- Last gear and output shaft of a robot's wheel drive.
- Datum: the gearbox's outer face, z 0, positive into the box.
- Bearings: bronze bush, bore 12, from z −2.2 to 1.8; plain bore of 6.1 in the lid, from z 10.6 to 13.6.
- Driven by a 12-tooth nylon gear, module 0.6, from z 2.1 to 6.6, at 17.4 centres. The next gear's underside is at z 6.6; from there to z 9.6 its teeth pass 3.2 mm from this part's axis.
- The wheel enters from outside with a hexagon 7.9 across flats that bottoms at z 4.9. A 2.2 thread-forming screw through it reaches z 12.4.
- Torque 0.2 N m running, 0.5 N m at the limit; 85 rpm.
- Someone's weight on the robot can put 294 N across the wheel, at z −9.5.
- Household dust and hair; no added grease at the bush.
- 120,000 a year.

Gear, journal, socket and tail have to run true to each other, so they are one injection moulding. Acetal runs well on bronze and against a nylon gear.

The centre distance calls for 46 teeth. They are 4 mm wide and carry 0.5 N m / 13.8 mm = 36 N at the limit. A recess thins the gear's web to 2 mm, so it cools evenly. The journal is 11.92 mm across, and the 8.1 mm hexagon socket lies inside it, which keeps the wheel close to its bearing.

The tail is the weak point. The 294 N load, 9.3 mm outside the bush, puts 294 × 9.3 / 12.2 = 224 N on the lid. At the tail's root, 5.9 mm away, a 6 mm section with its screw hole sees 63 MPa. That is close to acetal's yield, and the socket's floor under the tail is only 1.2 mm thick, so both need a load test. A 4.4 mm tail would see 160 MPa.

The part in CadQuery (millimetres):

```python
"""Wheel spindle."""

import math
import cadquery as cq

DRAFT = 0.6
PILOT = 1.75  # hole for a 2.2 thread-forming screw
MODULE, LARGE = 0.6, 46
BOX_RIM = 13.4
BOX_NOSE = 3.5
SPINDLE_D = 12
HEX = 8
SOCKET_FLOOR = 4.9
STUB_D = 6  # a wheel's bears 60 kg on the robot's top
SPINDLE_Z = 2.1


def hexagon(flats, start, end, draft=DRAFT):
    """A hexagonal prism, full size at start and leaning in by draft toward end."""
    return (
        cq.Workplane("XY", origin=(0, 0, start))
        .polygon(6, flats / math.cos(math.radians(30)))
        .extrude(end - start, taper=draft)
    )


def turned(*profile):
    """A solid of revolution about z from corners (r, z)."""
    return cq.Workplane("XZ").polyline(profile).close().revolve(360, (0, 0, 0), (0, 1, 0))


def peg(d, start, end, lead=0.3):
    """A round seat without draft, with a lead-in at its end."""
    back = math.copysign(lead, start - end)
    return turned((0, start), (d / 2, start), (d / 2, end + back), (d / 2 - lead, end), (0, end))


def bore(d, start, end, lead=0.3, draft=0):
    """A round hole with a lead-in at its mouth."""
    inward, taper = math.copysign(lead, end - start), abs(end - start) * math.tan(math.radians(draft))
    return turned((0, start), (d / 2 + lead, start), (d / 2, start + inward), (d / 2 - taper, end), (0, end))


def teeth(module, count):
    """A 20 degree involute spur outline of a driven wheel, shifted in and with a gap on x."""
    shift, phase, pressure = -0.3, 180 / count, math.radians(20)
    pitch = module * count / 2
    base, tip, root = pitch * math.cos(pressure), pitch + module * (0.95 + shift), pitch - module * (1.25 - shift)
    middle = (root + tip) / 2
    thick = module * (math.pi / 2 + 2 * shift * math.tan(pressure) - 0.08)

    def involute(a):
        return math.tan(a) - a

    def at(r, k, side):
        half = thick / (2 * pitch) + involute(pressure) - involute(math.acos(min(base / r, 1)))
        angle = math.radians(phase + 360 * k / count) + side * half
        return r * math.cos(angle), r * math.sin(angle)

    outline = cq.Workplane("XY", origin=(0, 0, SPINDLE_Z)).moveTo(*at(root, 0, -1))
    for k in range(count):
        if k:
            outline = outline.lineTo(*at(root, k, -1))
        outline = (
            outline.threePointArc(at(middle, k, -1), at(tip, k, -1))
            .lineTo(*at(tip, k, 1))
            .threePointArc(at(middle, k, 1), at(root, k, 1))
        )
    return outline.close()


tail, top = STUB_D / 2, SPINDLE_Z + 4

gear = teeth(MODULE, LARGE).extrude(4)
recess = (
    cq.Workplane("XY", origin=(0, 0, SPINDLE_Z + 2))
    .circle((MODULE * LARGE - 5) / 2)
    .circle((SPINDLE_D + 1) / 2)
    .extrude(2)
)
stub = (
    cq.Workplane("XZ")
    .moveTo(0, top - 1)
    .lineTo(tail + 1, top - 1)
    .lineTo(tail + 1, top)
    .lineTo(tail + 0.4, top)
    .tangentArcPoint((tail, top + 0.4), relative=False)
    .lineTo(tail, BOX_RIM - 0.3)
    .lineTo(tail - 0.3, BOX_RIM)
    .lineTo(0, BOX_RIM)
    .close()
    .revolve(360, (0, 0, 0), (0, 1, 0))
)

result = (
    gear.cut(recess)
    .union(peg(SPINDLE_D - 0.08, SPINDLE_Z, -BOX_NOSE))
    .union(stub)
    .cut(hexagon(HEX + 0.1, -BOX_NOSE, SOCKET_FLOOR))
    .cut(hexagon(HEX + 0.7, -BOX_NOSE, 0.5 - BOX_NOSE, 33))
    .cut(bore(PILOT, SOCKET_FLOOR, BOX_RIM, draft=DRAFT))
)
```
